A folding drone arm swings between two parallel plates, each 3 mm thick with facing surfaces 28 mm apart, and this part stops it at one end of its swing. It stands upright between 4 mm reamed holes in both plates, and the arm's lug meets it from 2 to 17 mm above the lower plate with up to 235 N. At the nominal end of swing the lug's flank is 3.6 mm from the hole's axis; the arm must not stop before that, nor more than 1 mm after. Yearly need: 320, for outdoor use.

The lug's position sets the diameter: a radius between 2.6 and 3.6 mm stops the arm in the allowed millimetre. A 6 mm bar needs no turning on its body and leaves 0.6 mm.

Each end is turned to a 3.9 mm spigot, 2.8 long, which enters the 4 mm hole and stays below the plate's outer face. The shoulders are 27.9 mm apart, so the pin is caught between the plates with 0.1 mm of play and needs no fastener.

Taken as a single force 9.5 mm above the lower plate, 235 N bends the pin with 235 x 9.5 x 18.5 / 28 = 1,475 N mm. Over a section modulus of 21 mm³ that is 70 MPa, small for 7075-T6. Steel would weigh almost three times as much for strength that is not needed.

The model, in CadQuery:

```python
"""Stop pin. Stands in both hinge plates."""

import cadquery as cq

STOP_D = 6
STOP_END_D = 4
HINGE_PLATE_T, LOWER_PLATE_Z, UPPER_PLATE_Z = 3, 270, 301

UPPER_POST_L = UPPER_PLATE_Z - LOWER_PLATE_Z - HINGE_PLATE_T

pin = (
    cq.Workplane("XY")
    .circle(STOP_D / 2)
    .extrude(UPPER_POST_L - 0.1)
    .faces(">Z")
    .workplane()
    .circle((STOP_END_D - 0.1) / 2)
    .extrude(HINGE_PLATE_T - 0.2)
    .faces("<Z")
    .workplane()
    .circle((STOP_END_D - 0.1) / 2)
    .extrude(HINGE_PLATE_T - 0.2)
    .faces("<Z or >Z")
    .edges()
    .chamfer(0.3)
)

result = pin
```
